- Closes the sawn end of a 45 × 18.5 mm aluminium profile with 1.5 mm corners on a linear axis, covering its sharp edges and open slot.
- 800 are needed each year.
- From the middle of the profile's end face, two 5 mm round holes lie 14.5 mm to each side. They run far into the profile and are as extruded, so their size varies a little.
- A moving table stops 3 mm from the profile's end in the worst overrun and must not touch the cap.
- No load except handling and vibration. The cap must stay on without rattling, and be pushed in by hand or with a light mallet.
- Dry indoor use, with dust.

Three millimetres of room leaves little depth for a screw head, so the cap holds itself in the profile's two holes. At 800 a year a small mould is justified, and black PA6 is tough enough for a press fit.

The plate is 2 mm thick, which leaves 1 mm to the table. It follows the profile's 45 × 18.5 mm outline, with the same 1.5 mm corners (`CAP_R`) and a 1.2 mm rounded front edge. Corners of 2 mm would leave 0.2 mm of sawn edge bare at each of the profile's.

Each peg is 6 mm long and 4.5 mm across, so its body enters freely. Four narrow ribs stand out to 5.3 mm, 0.3 mm over the hole, and crush to suit its true size. The tip tapers to 4 mm as a lead-in. A 2.4 mm core keeps the peg's wall near 1 mm, so that it does not sink the visible face.

CAD program (CadQuery, mm):

```python
"""Head cap."""

import cadquery as cq

GRID = 45
THIN = 18.5  # the flat profiles of the series
CORE_D = 5  # core holes: tap size of M6, and seats of the caps' pegs
LEAD = 0.5  # lead-in chamfers
SPACER_CORE_Y = 14.5
CAP_T, CAP_R, CAP_EDGE = 2, 1.5, 1.2  # the corners are the profile's own
PEG_L, PEG_BORE, PEG_D, PEG_RIB, PEG_CRUSH = 6, 2.4, 4.5, 0.8, 0.3  # the ribs stand this much over the core hole


def half_section(points):
    """Points (radius, z), to revolve about Z."""
    return cq.Workplane("XZ").polyline(points).close()


def peg():
    """A cored peg under z = 0, with four crush ribs and a lead-in."""
    r, crest = PEG_D / 2, (CORE_D + PEG_CRUSH) / 2
    p = cq.Workplane("XY").circle(r).extrude(-PEG_L)
    for angle in (45, -45):
        p = p.union(cq.Workplane("XY").slot2D(2 * crest, PEG_RIB, angle).extrude(-PEG_L))
    envelope = half_section([
        (0, 0),
        (crest + 1, 0),
        (crest + 1, 3 - PEG_L),
        (r - LEAD / 2, -PEG_L),
        (PEG_BORE / 2, -PEG_L),
        (PEG_BORE / 2 - 0.1, -0.5),
        (0, -0.5),
    ]).revolve(360, (0, 0, 0), (0, 1, 0))
    return p.intersect(envelope)


length = GRID
pegs = (-SPACER_CORE_Y, SPACER_CORE_Y)

pin = peg()
result = (
    cq.Workplane("XY")
    .box(length, THIN, CAP_T, centered=(True, True, False))
    .edges("|Z")
    .fillet(CAP_R)
    .faces(">Z")
    .edges()
    .fillet(CAP_EDGE)
)
for x in pegs:
    result = result.union(pin.translate((x, 0, 0)))
```
